This is the outer segment of a robot hand's index finger. It presses on the object, and the tendon that curls the finger ends in it. Measure from the centre of its hinge: x along the hinge, y to the back, z outward, in mm.

- It turns 70° on a 2.5 mm pin between cheeks 11.8 apart and 8 across. The inner segment's notch face slopes 31°.
- A return spring lies round the pin, 5.7 across and 6.7 long. One leg, 0.7 thick and 10 long, enters this segment at x = 3, y = 2.5.
- The 0.7 mm tendon crosses the hinge 4.9 in front of the pin through a ceramic eyelet, 4 across and 2.5 long, and pulls 45 N. It must be possible to retie it by hand from outside.
- The fingertip ends 38 to 48 from the hinge.
- Loads: 1.2 N of grip, and a 20 N sideways knock 33 from the hinge.
- Used indoors. Yearly need: 200.

The tendon must end here and still be easy to retie, so it comes out on the back of the tip. Two holes, 4.2 and 3.2 mm across, lie 6 mm apart and leave a 2.3 mm bridge between them, round which the line is knotted. The bridge lies in a shallow hollow in a flat like a fingernail, so the knot stands out less.

The part is powder-printed in PA12, which needs no supports in the spring pocket or the slanting tendon channel. The knuckle is 11.2 mm wide, for 0.3 mm of play a side. Beside the 7.2 mm pocket that leaves two 2 mm lugs on the pin, 9.2 mm apart between their middles. The knock puts 20 × 33 / 9.2 = 72 N on one, or 72 / (2 × 5.25) = 7 MPa beside the bore.

The wedge face slopes 39°, which with the neighbour's 31° stops the hinge at 70°. A rounded dome closes the tip.

The model, in build123d:

```python
"""Index finger tip."""

import math
from collections import namedtuple
from build123d import *

FIT = 0.2
LEAD_IN = 0.3
Fork = namedtuple("Fork", "pin half dome shroud", defaults=[(7.5, 5.4), 1.7])
ROOT_FORK, OUTER_FORK = Fork(20, 6.3), Fork(16, 5.6)
THUMB_ROOT_FORK, THUMB_OUTER_FORK = Fork(40, 15, (17, 7.2), 1.2), OUTER_FORK._replace(dome=(8.6, 7.4))
Hinge = namedtuple("Hinge", "bend slope lever fork entry play aim rake", defaults=[OUTER_FORK, -1, 0.3, (20, 0), 0])
Digit = namedtuple("Digit", "label root middle hinges rows tip_rows closed nail", defaults=[None, 0, 0])
DIGITS = {
    "index": Digit("Index finger", Pos(35.6, 5, 199.5) * Rot(Y=9), Pos(0.7, -5.7, 37.5) * Rot(X=19),
                   (Hinge(80, 32, 3.9, ROOT_FORK, entry=1), Hinge(70, 31, 4.9)), [
        (0, 0, -4, 23.5, 18, 2.7), (0, -0.5, 1, 22.5, 17.5, 2.6), (0.2, -1.3, 11, 19, 17, 2.2), (0.4, -2.5, 22, 18.5, 17, 2.1),
        (0.6, -4.5, 32, 19, 17, 2.1), (0.8, -8.5, 42, 18.5, 16.5, 2.1), (1.2, -16.5, 52, 17.5, 15, 2.1), (1.3, -25, 60.5, 16, 13.5, 2.1),
        (1.4, -30.5, 65.5, 14.5, 12, 2.1)]),
    "middle": Digit("Middle finger", Pos(10.7, 2.5, 202.5) * Rot(Y=2.5), Pos(-0.8, -5.3, 43) * Rot(X=14),
                    (Hinge(80, 39, 4.5, ROOT_FORK), Hinge(70, 33, 4.9)), [
        (0, -0.5, -4, 24, 18, 2.7), (0, -1.2, 1, 23, 17.5, 2.6), (0, -3, 10, 18.5, 16, 2.2), (-0.4, -4.2, 22, 18, 16, 2.1),
        (-0.6, -4.5, 33, 18.5, 16, 2.1), (-0.8, -6, 43, 19, 17, 2.1), (-1, -11.5, 54, 18.5, 16.5, 2.1), (-1, -18.3, 65.5, 17.5, 15, 2.1),
        (-1, -24.5, 73.5, 17, 14, 2.1), (-1, -28.5, 78, 15, 12.5, 2.1)]),
    "ring": Digit("Ring finger", Pos(-13.5, -0.5, 196) * Rot(Y=-4), Pos(0.3, -9, 39) * Rot(Y=4) * Rot(X=24),
                  (Hinge(72, 36, 5.2, ROOT_FORK), Hinge(70, 29, 5.3)), [
        (0, -0.5, -4, 22, 18, 2.7), (0, -1.4, 1, 21, 17.5, 2.5), (0, -3, 10.5, 18.5, 17, 2.2), (0, -4.5, 21, 18.5, 17.5, 2.1),
        (0, -6.7, 30, 19, 18, 2.1), (0.3, -9.5, 38, 19.5, 17.5, 2.1), (1, -15.5, 46, 18.5, 16.5, 2.1), (2, -25.5, 54, 17.5, 15, 2.1),
        (3.3, -34, 60, 16, 13.5, 2.1), (4.3, -39, 63, 14.5, 12, 2.1)]),
    "little": Digit("Little finger", Pos(-35.5, -4, 183.5) * Rot(Y=-8), Pos(1.2, -11, 31) * Rot(Y=6) * Rot(X=30),
                    (Hinge(72, 32, 4.9, ROOT_FORK), Hinge(70, 28, 5.2)), [
        (0, -1, -4, 20.5, 17, 2.6), (0, -1.6, 1, 19.5, 17, 2.4), (0, -4, 10.5, 17.5, 17, 2.2), (0.5, -6.7, 19.5, 17.5, 17, 2.1),
        (1.2, -10.5, 28.5, 19, 17, 2.1), (2.1, -17.5, 38.5, 17.5, 15, 2.1), (3.2, -26.5, 47, 15.5, 13.5, 2.1), (4, -32.5, 51, 14, 12, 2.1)]),
    "thumb": Digit("Thumb", Pos(49.5, -2, 123) * Rot(Z=-17) * Rot(Y=85) * Rot(Z=-5), Pos(-16, 0, 29) * Rot(Y=-30),
                   (Hinge(90, 31, 3.6, THUMB_ROOT_FORK, 1, 0.5, (42, -15), 8), Hinge(40, 20, 5.5, THUMB_OUTER_FORK, entry=1)), [
        (0, 0, -2, 48, 18.2, 2), (-2, -0.7, 6, 43, 20.3, 2.2), (-6.5, -1, 14, 33.5, 20.5, 2.3), (-12, -0.7, 22, 25, 19, 2.2), (-16.3, -0.1, 29.5, 19.5, 17.6, 2)], [
        (-15, 0, 27.5, 20.5, 18, 2), (-21, 0, 35.5, 20.5, 18, 2.1), (-32, 0.5, 46.5, 20, 17, 2.1), (-43, 1, 57, 19, 15.5, 2.1),
        (-49, 1, 62.5, 17.5, 13.5, 2.1)], closed=1, nail=-22),
}
FINGERS = ("index", "middle", "ring", "little")
TIP_DOME = 8
LIP_R, NOTCH_DEPTH = 1.5, 24
CHEEK_R = 4
CHEEK_FOOT = 5
RUNNING_D = 2.75
COIL_R = 2.5
COIL_LEAD = 6
LEG_LEAN = 8
POCKET_W, POCKET_R, LEG_HOLE_D, LEG_HOLE_L = 7.2, 3.1, 1, 10.8
DRILL_STOCK, DRILL_POINT = 0.05, 118  # the holes for pins and legs are printed this much under size, and then drilled
CHANNEL_D = 2
EYELET_D = 4
EYELET_L = 2.5
KNOT_HOLES = [(10, 4.2), (4, 3.2)]  # distance before the tip's dome, and diameter
DIMPLE = (7.5, 4.5, 1.4)  # half length, radius and depth of the hollow round them
NAIL_L, NAIL_DEPTH, NAIL_SLOPE, THUMB_POINT = 36, 0.6, 9, 3  # the flat on the back of each tip, and how far the thumb's tip points up toward it
FAR = 100  # past any face
UP, DOWN = (Align.CENTER, Align.CENTER, Align.MIN), (Align.CENTER, Align.CENTER, Align.MAX)


def eased(stations, values, at):
    """The value at a station, on a smooth curve through the given ones that never overshoots them."""
    k = min(max(sum(s <= at for s in stations) - 1, 0), len(values) - 2)
    rates = [(b - a) / (v - u) for a, b, u, v in zip(values, values[1:], stations, stations[1:])]
    slopes = [rates[0], *(2 * p * q / (p + q) if p * q > 0 else 0 for p, q in zip(rates, rates[1:])), rates[-1]]
    step = stations[k + 1] - stations[k]
    t = (at - stations[k]) / step
    return (1 - t) ** 2 * ((1 + 2 * t) * values[k] + t * step * slopes[k]) + t * t * ((3 - 2 * t) * values[k + 1] + (t - 1) * step * slopes[k + 1])


def even(rows, stations, count):
    """Faired rows at even steps: a loft through uneven sections bulges."""
    steps = [stations[0] + (stations[-1] - stations[0]) * k / (count - 1) for k in range(count)]
    rows = [[eased(stations, column, at) for column in zip(*rows)] for at in steps]
    return [rows[0], *([(a + 4 * b + c) / 6 for a, b, c in zip(*three)] for three in zip(rows, rows[1:], rows[2:])), rows[-1]]


def distances(points):
    return [sum(math.dist(a, b) for a, b in zip(points[:k], points[1:])) for k in range(len(points))]


def oval(fullness, count):
    """Points round a unit superellipse, from the middle of its back."""
    ways = [(-math.sin(math.tau * k / count), math.cos(math.tau * k / count)) for k in range(count)]
    sizes = [(abs(u) ** fullness + abs(v) ** fullness) ** (1 / fullness) for u, v in ways]
    return [(u / size, v / size) for (u, v), size in zip(ways, sizes)]


def ring(points):
    return Wire([Edge.make_spline([Vector(p) for p in points], periodic=True, parameters=list(range(len(points) + 1)))])


def section_plane(centre, way):
    return Plane(centre, x_dir=way.cross(Vector(1, 0, 0)).cross(way), z_dir=way)


def digit_ring(plane, width, depth, fullness):
    points = [plane.from_local_coords((u * width / 2, v * depth / 2)) for u, v in oval(fullness, 16)]
    return ring(points[2:] + points[:2])


def digit_skin(rows, lift=0):
    """A loft square to the rows' centre line, closed by a dome whose crown lies so far toward the back."""
    rows = even(rows, distances([row[:3] for row in rows]), 20)
    centres = [Vector(row[:3]) for row in rows]
    planes = [section_plane(c, b - a) for a, c, b in zip([centres[0], *centres], centres, [*centres[1:], centres[-1]])]
    rings = [digit_ring(plane, *row[3:]) for plane, row in zip(planes, rows)]
    width, depth, fullness = rows[-1][3:]
    for turn in map(math.radians, (22, 42, 59, 73, 84)):
        size = math.cos(turn) * (1 - 0.12 * math.sin(turn))
        crown = Location(planes[-1]) * Pos(0, lift * (1 - size), TIP_DOME * math.sin(turn))
        rings.append(digit_ring(Plane(crown), width * size, depth * size, fullness))
    return Solid.make_loft(rings)


def point(frame, x=0, y=0, z=0):
    return (frame * Pos(x, y, z)).position


def tan(degrees):
    return math.tan(math.radians(degrees))


def knot_place(digit, before):
    """A frame on the back of an outer segment, so far before its dome; and the centre line's depth under it."""
    rows = digit.tip_rows or digit.rows
    stations = distances([row[:3] for row in rows])
    here, ahead = ([eased(stations, column, stations[-1] - before + step) for column in zip(*rows)] for step in (0, 1))
    plane = section_plane(here[:3], Vector(ahead[:3]) - Vector(here[:3]))
    roll = math.radians(digit.nail)
    depth = 0.5 / math.hypot(math.sin(roll) / here[3], math.cos(roll) / here[4])
    return digit.middle.inverse() * Location(plane) * Rot(Z=digit.nail) * Pos(0, depth), depth


def face_slope(hinge, side):
    return hinge.slope if side < 0 else hinge.bend - hinge.slope


def eyelet_place(hinge, side):
    """The middle of an eyelet that lies just under a notch's face. Its z points into the notch, tipped toward the palm to share the tendon's turn."""
    (tilt, lean), slope = hinge.aim, face_slope(hinge, side)
    turn = Rot(Y=lean + (180 if side > 0 else 0)) * Rot(X=tilt)
    skew = math.radians(Plane(turn).z_dir.get_angle(Plane(Rot(X=-side * slope)).z_dir * -side))
    sunk = (EYELET_L * math.cos(skew) + EYELET_D * math.sin(skew)) / 2
    return Pos(0, -hinge.lever, side * (hinge.lever * tan(slope) + sunk / math.cos(math.radians(slope)))) * turn


def tip_eyelet(digit):
    return eyelet_place(digit.hinges[1], 1)


def channel_end(digit):
    """Where the channel of an outer segment ends, under the knot."""
    knot, depth = knot_place(digit, KNOT_HOLES[1][0])
    return point(knot, y=-depth)


def bore_mouths(hinge):
    """Both ends of a knuckle's bore; z points out of it."""
    return [Rot(Y=90 * side) * Pos(0, 0, hinge.fork.half) for side in (-1, 1)]


def leg_place(side):
    """Where a leg leaves the coil of its spring; z runs out along the leg."""
    lean, way = (0, 0) if side > 0 else (-LEG_LEAN, 180)
    return Rot(X=lean) * Pos(side * COIL_LEAD / 2, COIL_R) * Rot(Y=way)


def notch(hinge, side, span=(-FAR, FAR), cheeks=False):
    """All that a link gives up at a hinge: what lies beyond the slit behind the pin, and a wedge before it; but for its cheeks, if it keeps them."""
    mouth = side * NOTCH_DEPTH * tan(face_slope(hinge, side))
    with BuildPart() as cut:
        with BuildSketch(Plane.YZ.offset(span[0])):
            with BuildLine():
                Polyline((FAR, -FAR * tan(hinge.rake)), (0, 0), (-NOTCH_DEPTH, mouth), (-FAR, mouth),
                         (-FAR, -side * FAR), (FAR, -side * FAR), close=True)
            make_face()
            if cheeks:
                Circle(CHEEK_R, mode=Mode.SUBTRACT)
        extrude(amount=span[1] - span[0], dir=(1, 0, 0))
    return cut.part


def lip(segment, hinge, side, frame=Location()):
    """The edge where a notch's face meets the skin."""
    normal = Plane(frame * Rot(X=-side * face_slope(hinge, side))).z_dir
    face = max(segment.faces().filter_by(GeomType.PLANE), key=lambda flat: -side * flat.normal_at().dot(normal))
    return face.edges().sort_by(SortBy.LENGTH)[-1]


def cheek_outline(play=0):
    with BuildSketch() as outline:
        SlotCenterPoint((0, -CHEEK_FOOT / 2), (0, 0), 2 * (CHEEK_R + play))
    return outline.sketch


def cheek_rooms(half, play):
    """Where the cheeks stand, from so far to each side of the middle."""
    with BuildPart() as rooms:
        with BuildSketch(Plane.YZ.offset(half)):
            add(cheek_outline(play))
        extrude(amount=FAR)
        mirror(about=Plane.YZ)
    return rooms.part


def knuckle(hinge, play=0):
    """The barrel that turns on the pin, with the dome that covers the back of the hinge as it bends.

    With play it is their hollow in the inner link, whose floor leads the spring's leg into its hole.
    """
    floor = Plane(leg_place(-1) * Rot(X=90)) if play else Plane.XZ.offset(-POCKET_R)
    with BuildPart() as barrel:
        with BuildSketch():
            Ellipse(*(size + play for size in hinge.fork.dome))
            Rectangle(FAR, FAR, align=(Align.CENTER, Align.MAX), mode=Mode.INTERSECT)
        revolve(axis=Axis.X)
        split(bisect_by=floor, keep=Keep.BOTTOM)
        Cylinder(CHEEK_R + play, 2 * (hinge.fork.half + play), rotation=(0, -90, 0))
    return barrel.part


def leg_hole(side):
    return Solid.make_cylinder((LEG_HOLE_D - DRILL_STOCK) / 2, LEG_HOLE_L, Plane(leg_place(side)))


def pin_hole(drill, depth):
    """Down from z = 0, with a lead-in, and the drill's point under its depth."""
    radius = (drill - DRILL_STOCK) / 2
    with BuildPart() as hole:
        Cylinder(radius, depth, align=DOWN)
        Cone(radius, radius + LEAD_IN, LEAD_IN, align=DOWN)
        with Locations((0, 0, -depth)):
            Cone(FIT, radius, (radius - FIT) / tan(DRILL_POINT / 2), align=DOWN)
    return hole.part


def knuckle_ways(hinge):
    """In the outer link: the spring's pocket, the pin's running bore, the sockets for the cheeks, and the hole for the spring's leg."""
    with BuildPart() as ways:
        with BuildSketch(Plane.YZ):
            SlotCenterPoint((0, -CHEEK_R), (0, 0), 2 * POCKET_R)
            Rectangle(POCKET_R, POCKET_R, align=Align.MIN)
            with Locations((0, -hinge.fork.shroud)):
                Rectangle(CHEEK_R, CHEEK_R, align=Align.MAX)
        extrude(amount=POCKET_W / 2, both=True)
        with Locations(bore_mouths(hinge)):
            add(pin_hole(RUNNING_D, hinge.fork.half))
        add([cheek_rooms(hinge.fork.half, hinge.play), leg_hole(1)])
    return ways.part


def channel(start, end):
    return Solid.make_cylinder(CHANNEL_D / 2, (end - start).length, Plane(start, z_dir=end - start))


def eyelet_seat():
    return Solid.make_cylinder((EYELET_D + FIT) / 2, 4 * EYELET_L, Plane.XY.offset(-EYELET_L / 2))


name = "index"

digit = DIGITS[name]
hinge = digit.hinges[1]
half_length, radius, depth = DIMPLE
nail, _ = knot_place(digit, sum(before for before, _ in KNOT_HOLES) / 2)
dimple = Plane(nail * Pos(0, radius - depth) * Rot(Y=90))
with BuildPart() as segment:
    add(digit.middle.inverse() * (digit_skin(digit.rows) if name in FINGERS else digit_skin(digit.tip_rows, THUMB_POINT)))
    add(notch(hinge, 1), mode=Mode.SUBTRACT)
    if name in FINGERS:
        fillet(lip(segment, hinge, 1), LIP_R)
    add(knuckle(hinge))
    add(knuckle_ways(hinge), mode=Mode.SUBTRACT)
    add(tip_eyelet(digit) * eyelet_seat(), mode=Mode.SUBTRACT)
    add(channel(tip_eyelet(digit).position, channel_end(digit)), mode=Mode.SUBTRACT)
    with Locations(nail * Pos(0, -NAIL_DEPTH) * Rot(X=NAIL_SLOPE - 90)):
        Box(NAIL_L, NAIL_L, TIP_DOME, align=UP, mode=Mode.SUBTRACT)
    # The tendon is tied round the bridge between two holes in the nail
    with BuildSketch(dimple):
        Ellipse(half_length, radius)
        Rectangle(FAR, FAR, align=(Align.CENTER, Align.MIN), mode=Mode.INTERSECT)
    revolve(axis=Axis(dimple.origin, dimple.x_dir), mode=Mode.SUBTRACT)
    for before, diameter in KNOT_HOLES:
        frame, centre = knot_place(digit, before)
        with BuildSketch(Plane(frame * Pos(0, 1) * Rot(X=90))):
            Circle(diameter / 2)
        extrude(amount=centre + 3, mode=Mode.SUBTRACT)

result = segment.part
```
